Two equal rings in series connect a pendant to the chain above it.

1. The lower ring passes through an eye of 1.3 mm wire, with an opening 3.7 mm wide and 3.2 mm high.
2. The upper one passes through a loop of 1.3 mm wire with an opening about 3.1 mm across.
3. Each ring also passes through its twin, and all must swing freely.
4. They carry 25 N without lasting bend.
5. They are put on last, when the neighbours are plated and the stones set. No soldering is possible then.
6. Gold-coloured, without lead or nickel.
7. 40,000 rings a year.

Since the ring can't be soldered, it must carry the load with an open seam. That settles shape and material. It is an oval, which settles with its long axis along the pull, and the 0.1 mm seam lies in the middle of one long side, away from the ends where the neighbours bear.

The other side then takes everything. At 25 N the moment is 25 x 2.4 = 60 N·mm. In 1.4 mm wire that is 223 MPa, plus 16 MPa of direct pull. Hard phosphor bronze wire yields only above 400 MPa, so it bears this without a set. I use that, bent on a wire bender and gold-plated.

Inside, the oval is 4.8 x 3.4 mm. Even across its width there is room for a 1.3 and a 1.4 mm wire side by side, so nothing jams. Outside it is 7.6 x 6.2 mm. To fit it, the ends are twisted sideways and back, which keeps the oval's shape.

The model, in CadQuery:

```python
"""Ring."""

import cadquery as cq

SEAM = 0.1  # between the ends of a ring
RING_WIRE, RING_L, RING_W = 1.4, 6.2, 4.8


def ring_path():
    """An oval with its seam in one side."""
    end, r = (RING_L - RING_W) / 2, RING_W / 2
    return (
        cq.Workplane("XY")
        .moveTo(SEAM / 2, -r)
        .lineTo(end, -r)
        .threePointArc((end + r, 0), (end, r))
        .lineTo(-end, r)
        .threePointArc((-end - r, 0), (-end, -r))
        .lineTo(-SEAM / 2, -r)
    )


path = ring_path()
diameter = RING_WIRE

result = (
    cq.Workplane("YZ", origin=(SEAM / 2, -RING_W / 2, 0))
    .circle(diameter / 2)
    .sweep(path)
)
```
